This housing joins a servo motor to the bearing block of an electric cylinder and encloses their coupling. Distances run forward from the motor's face.

- Motor: 80 mm square, pilot 70 mm and under 4 mm high, four M6 screws on a 90 mm circle at the diagonals.
- Coupling: 40 mm across, from 14.5 to 64.5 mm. A hex key tightens its clamp screws at 23.5 and 55.5 mm from one side, slanting 25° and passing within 6 mm of axis height.
- Block: face at 78 mm, with a 50 h7 spigot 5 mm long. A 3 mm dowel projects 5 mm, 26 mm from the axis on the side away from the key and 14 mm up.
- Four M6 × 70 screws on a 48 mm square clamp adapter and 32 mm block to threads beyond, with at least 12 mm engaged.
- Load: 5 kN pushes the block rearward; torque 4.7 N m.
- Across: 90 mm at most.
- 1,200 a year, indoors.

Motor and screw must share one axis, so the 70 mm recess and the 50 mm register are cut from the motor side in one set-up. The body is milled from 6061-T6, 80 mm square to match the motor, and anodised with the 50 mm register masked, as the film would tighten its H7 fit on the spigot.

The 55 mm bore leaves 7.5 mm around the coupling. It can hardly grow: only 0.9 mm remains between it and the 11 mm wells for the long screws. Those wells stop 24 mm short of the front face, so a 70 mm screw passes the 32 mm block and engages 14 mm beyond. An 8 mm front wall carries the register.

One side has a 40 × 17 mm slot, from 19 to 59 mm. It spans both clamp screws, and its width allows for the slanting key. It stays open, so the machine must guard it. The motor's M6 threads are 15 mm deep, and the dowel has a 3.3 mm clearance hole.

The part in CadQuery (millimetres):

```python
"""Motor adapter."""

from math import cos, radians, sin, tan
import cadquery as cq

EDGE = 0.5  # edge break and lead-in
SEAM = 0.3  # small edge break
BORE = 50  # H7 register for the block's spigot
TIE_SQUARE = 48
TIE_CLEAR = 6.6
TIE_CBORE = 11
DOWEL_L = 10
DOWEL_CLEAR = 3.3
ADAPTER_DOWEL = (26, 14)
DOWEL_HOLE = DOWEL_L / 2 + 1
PITCH = {4: 0.7, 5: 0.8, 6: 1}
POINT = 140  # carbide drills
ADAPTER_SIDE, ADAPTER_L, ADAPTER_R, ADAPTER_BORE = 80, 78, 5, 55
SLOT_L, SLOT_W = 40, 17
ADAPTER_WALL, ADAPTER_GRIP = 8, 24  # front wall; length under the screw heads
MOTOR_PILOT, MOTOR_RECESS, MOTOR_PCD, MOTOR_THREAD = 70, 4, 90, 15  # 80 mm servo flange: 70 H7, 4 x M6 on 90


def polar(r, angles):
    return [(r * cos(radians(a)), r * sin(radians(a))) for a in angles]


def corners(width, height):
    return [(i * width / 2, k * height / 2) for i, k in ((1, 1), (-1, 1), (-1, -1), (1, -1))]


DIAGONALS = (45, 135, 225, 315)
TIES = corners(TIE_SQUARE, TIE_SQUARE)
MOTOR_HOLES = polar(MOTOR_PCD / 2, DIAGONALS)


def half_section(points):
    """The outline that a round piece is revolved from: (diameter, z) points."""
    return cq.Workplane("XZ").polyline([(d / 2, z) for d, z in points]).close()


def cone(d):
    """Length of a drill's point."""
    return d / 2 / tan(radians(POINT / 2))


def core_depth(d, depth):
    """A blind thread is drilled three pitches deeper."""
    return depth + 3 * PITCH[d]


def hole(steps, lead=SEAM):
    """A stepped hole that runs from its mouth toward -z: (diameter, depth) steps."""
    points, top = [(0, 0), (steps[0][0] + 2 * lead, 0)], lead
    for d, depth in steps:
        points += [(d, -top), (d, -depth)]
        top = depth
    points = list(dict.fromkeys(points)) + [(0, -top - cone(d))]
    return half_section(points).revolve(360, (0, 0, 0), (0, 1, 0))


def tapped(d, depth):
    return hole([(d, depth), (d - PITCH[d], core_depth(d, depth))])


def from_rear(tool):
    return tool.rotate((0, 0, 0), (1, 0, 0), 180)


wall_z = ADAPTER_L - ADAPTER_WALL
adapter = (
    cq.Workplane("XY")
    .box(ADAPTER_SIDE, ADAPTER_SIDE, ADAPTER_L, centered=(True, True, False))
    .edges("|Z").fillet(ADAPTER_R)
    .faces("<Z or >Z").edges().chamfer(EDGE)
)
bore = half_section([
    (0, 0), (MOTOR_PILOT + 2 * EDGE, 0), (MOTOR_PILOT, EDGE), (MOTOR_PILOT, MOTOR_RECESS), (ADAPTER_BORE, MOTOR_RECESS),
    (ADAPTER_BORE, wall_z), (BORE, wall_z), (BORE, ADAPTER_L - EDGE), (BORE + 2 * EDGE, ADAPTER_L), (0, ADAPTER_L),
]).revolve(360, (0, 0, 0), (0, 1, 0))
adapter = adapter.cut(bore)

# a key reaches the coupling here; the slot has no cover, so the machine guards it
side = cq.Plane(origin=(-ADAPTER_SIDE / 2, 0, ADAPTER_L / 2), xDir=(0, 0, 1), normal=(-1, 0, 0))
adapter = adapter.cut(cq.Workplane(side).slot2D(SLOT_L, SLOT_W).extrude(-ADAPTER_SIDE / 2))
slot_rim = cq.selectors.BoxSelector(
    (-ADAPTER_SIDE / 2 - 0.1, -SLOT_W / 2 - 1, ADAPTER_L / 2 - SLOT_L / 2 - 1),
    (-ADAPTER_SIDE / 2 + 0.1, SLOT_W / 2 + 1, ADAPTER_L / 2 + SLOT_L / 2 + 1),
    boundingbox=True,
)
adapter = adapter.edges(slot_rim).chamfer(EDGE)

tie_hole = from_rear(hole([(TIE_CBORE, ADAPTER_L - ADAPTER_GRIP), (TIE_CLEAR, ADAPTER_L)], lead=0))
for x, y in TIES:
    adapter = adapter.cut(tie_hole.translate((x, y, 0)))
motor_hole = from_rear(tapped(6, MOTOR_THREAD))
for x, y in MOTOR_HOLES:
    adapter = adapter.cut(motor_hole.translate((x, y, 0)))
adapter = adapter.cut(hole([(DOWEL_CLEAR, DOWEL_HOLE)]).translate((*ADAPTER_DOWEL, ADAPTER_L)))

result = adapter
```
